- The body of a mower's front caster wheel. It turns on a fixed axle and carries a separate tyre.
- Datum: the wheel's inner face, toward the axle's arm.
- Axle: 8 mm stainless rod, entering from the inner side and ending 32 mm in. Push-on washers hold the wheel lengthways.
- Tyre: 32 mm wide, 100 outside; its bore tapers from 81.8 mm on the inner side to 81.2, to be stretched on from the outer side.
- Cover: an 88 mm disc that closes the outer side and traps the tyre, with its back 35 mm from the datum. A ring on that back, 75.8 mm outside and 3 mm deep, enters the rim. Its three 2.9 mm screws are on a 26 mm radius, with their seats 24 mm from the datum.
- Load 100 N over a bump; 95 rpm at full speed.
- Wet grass and grit, no upkeep. 40,000 a year.

At 95 rpm the bore rubs at only 0.04 m/s, so the wheel can run straight on the rod without bearings. PA6 slides well on steel and moulds cheaply.

The body is an open cup: a 3 mm floor, a rim about 3 mm thick, and a hub 27 mm long that ends short of the axle's tip, leaving room for a washer. The floor runs out to an 88 mm flange that stops the tyre on the inner side. The rim tapers from 82.2 to 81.6 mm, so the tyre starts easily and ends up 0.4 mm stretched.

Three ribs tie hub to rim, midway between the three screw bosses. The bore is 8.25 mm for 6 mm in its middle and opens slightly to both ends, which frees two core pins, one from each side. The tyre's load acts 19 mm from the datum, 2.5 mm beyond the straight middle, which ends at 16.5 mm. So the wheel leans by the taper's 0.8 degrees, until the outer taper lies on the rod. The pressure then fades out over 3 x 2.5 = 7.5 mm: 100 N gives 100 / (8 x 7.5) = 1.7 MPa on average and twice that, 3.3 MPa, at its peak, which is little even for wet PA6. The price is about a degree of wobble, harmless on a caster.

The model, in build123d:

```python
"""Caster wheel."""

import math
from typing import NamedTuple
from build123d import *

class Screw(NamedTuple):
    """A thread-forming screw for plastics, and what is moulded for it."""
    d: float
    pilot: float
    clear: float
    boss: float
    eye: float
    seat: float  # thickness under the head


SMALL = Screw(2.9, 2.3, 3.2, 6, 8, 3)
RIB = 2
CASTER_W = 38
CASTER_RIM_R = 41
CASTER_DISC_R = 44
CASTER_SCREW_R = 26
ROD = 8
CASTER_HUB_L = 27


def tan(degrees):
    return math.tan(math.radians(degrees))


def around(radius, count, start=0):
    return [(radius * math.cos(a), radius * math.sin(a)) for a in (math.radians(start + 360 * k / count) for k in range(count))]


def outline(points, radius=0.0, grow=0.0, mirrored=False):
    """A polygon with rounded corners, grown or shrunk; mirrored: the points give the half y > 0."""
    points = [*points, *((x, -y) for x, y in points[::-1])] if mirrored else list(points)
    if sum(a[0] * b[1] - b[0] * a[1] for a, b in zip(points, points[1:] + points[:1])) < 0:
        points.reverse()
    with BuildSketch() as shape:
        Polygon(*points, align=None)
        if radius:
            fillet(shape.vertices(), radius)
        if grow:
            offset(amount=grow, kind=Kind.INTERSECTION)
    return shape.sketch


def slab(shape, root, tip, draft=1.0, mode=Mode.ADD, plane=Plane.XY):
    """Extrudes a sketch from level root to level tip, narrowing by its draft."""
    solids = extrude(shape.faces(), abs(tip - root), taper=draft, mode=Mode.PRIVATE).solids()
    return add([plane.offset(root) * (solid if tip > root else solid.mirror(Plane.XY)) for solid in solids], mode=mode)


def turned(points, mode=Mode.ADD, at=(0, 0)):
    """Revolves a profile (r, z) about an upright axis."""
    return revolve(Plane.XZ.moved(Pos(*at)) * outline(points), Axis((*at, 0), (0, 0, 1)), mode=mode)


def pattern(profile, points, plane, mode):
    """A turned profile (r, level) at each point."""
    with BuildPart(mode=Mode.PRIVATE) as one:
        turned(profile)
    return add([plane.location * Pos(p[0], p[1]) * one.part for p in points], mode=mode)


LAND, PIN_DRAFT = 6, 0.8  # a core pin is straight for this length, and tapered for the rest


def bore(d, mouth, floor, lead, land=None):
    """The side of a hole, from its floor to the lead-in at its mouth. A deep moulded one is straight only near the mouth (land = 0),
    at the floor (1), or in the middle (0.5), from where it opens to both ends."""
    way, spare = math.copysign(1, floor - mouth), abs(floor - mouth) - lead - LAND
    if land is None or spare < 1:
        return [(0, floor), (d / 2, floor), *([(d / 2, mouth + way * lead)] if lead else []), (d / 2 + lead, mouth)]
    start, flare = mouth + way * (lead + land * spare), land * spare * tan(PIN_DRAFT)
    return list(dict.fromkeys((round(r, 4), round(z, 4)) for r, z in (
        (0, floor), (d / 2 + (1 - land) * spare * tan(PIN_DRAFT) * (1 if land else -1), floor), (d / 2, start + way * LAND), (d / 2, start),
        (d / 2 + flare, mouth + way * lead), (d / 2 + flare + lead, mouth))))


def holes(points, d, mouth, floor, lead=0.4, plane=Plane.XY, mode=Mode.SUBTRACT, land=None):
    return pattern([*bore(d, mouth, floor, lead, land), (0, mouth)], points, plane, mode)


def bosses(points, screw, root, tip, floor, plane=Plane.XY):
    """Screw bosses from the level root, inside a wall, cored from the tip to the level floor."""
    return pattern([*bore(screw.pilot, tip, floor, 0.4, 0), (screw.boss / 2, tip), (screw.boss / 2 + abs(tip - root) * tan(1), root), (0, root)], points, plane, Mode.ADD)


def bar(a, b, width):
    """The plan of a rib from a to b."""
    side = Vector(a[1] - b[1], b[0] - a[0]).normalized() * width / 2
    return outline([tuple(Vector(*p[:2]) + side * s)[:2] for p, s in ((a, -1), (b, -1), (b, 1), (a, 1))])


def ribs(lines, root, tip, width=RIB, mode=Mode.ADD):
    """Ribs that are width thick at their tips."""
    return slab(Sketch([bar(a, b, width + 2 * abs(tip - root) * tan(0.6)).face() for a, b in lines]), root, tip, 0.6, mode)


CASTER_SCREWS = around(CASTER_SCREW_R, 3, -90)
CASTER_SEAT = CASTER_W - 14

with BuildPart() as wheel:
    turned([(0, 0), (CASTER_DISC_R - 0.2, 0), (CASTER_DISC_R, 3), (CASTER_RIM_R + 0.1, 3), (CASTER_RIM_R - 0.2, CASTER_W - 3), (CASTER_RIM_R - 2.8, CASTER_W - 3), (CASTER_RIM_R - 3.1, 3),
            (7.6, 3), (7.3, CASTER_HUB_L), (0, CASTER_HUB_L)])
    holes([(0, 0)], ROD + 0.25, 0, CASTER_HUB_L, 0, land=0.5)
    bosses(CASTER_SCREWS, SMALL, 2, CASTER_SEAT, 3.2)
    ribs(zip(around(6, 3, 90), around(CASTER_RIM_R - 2, 3, 90)), 2, CASTER_SEAT - 2)

result = wheel.part
```
